A robot's lookout camera stands on a steel mast, a tube 40 mm outside and 34 inside. The camera weighs 2 kg, its centre is about 100 mm above its foot, and the foot is 112 mm across with four M5 threads on an 86 mm circle. Its 6 mm cable leaves at the centre and runs down inside the tube. Design the top of the mast that the camera is screwed to, from below. Driving over rubble shakes it with up to ten times gravity, in rain and spray. We need 100 a year.

The screws come from below and must pass outside the tube, so the mast needs a flange. I cut a 108 mm disc from 6 mm S235 by laser and weld it to the tube. The camera's 112 mm foot overhangs it by 2 mm all round, so rain drips off instead of lying on the joint.

Four 6 mm holes on the 86 mm circle put the screws 23 mm from the tube's wall, which leaves room for their heads and the weld. A 24 mm hole in the middle passes the cable with room to spare. It is smaller than the tube's bore, so the tube's whole end stands on metal.

Ten times gravity on 2 kg at 100 mm is 20 N m. The screws are 61 mm apart, so each pulls with about 160 N, which bends a 20 mm strip of the disc with roughly 30 MPa. Thinner plate would carry that too, but would warp more in welding.

The model, in CadQuery:

```python
"""Mast head."""

import cadquery as cq

MAST_FLANGE_T = 6
MAST_HEAD_D = 108
MAST_HEAD_BOLTS = 86

d = MAST_HEAD_D
bolts = MAST_HEAD_BOLTS
hole = 6

flange = (
    cq.Workplane("XY")
    .circle(d / 2)
    .circle(24 / 2)
    .polarArray(bolts / 2, 45, 360, 4)
    .circle(hole / 2)
    .extrude(MAST_FLANGE_T)
)

result = flange
```
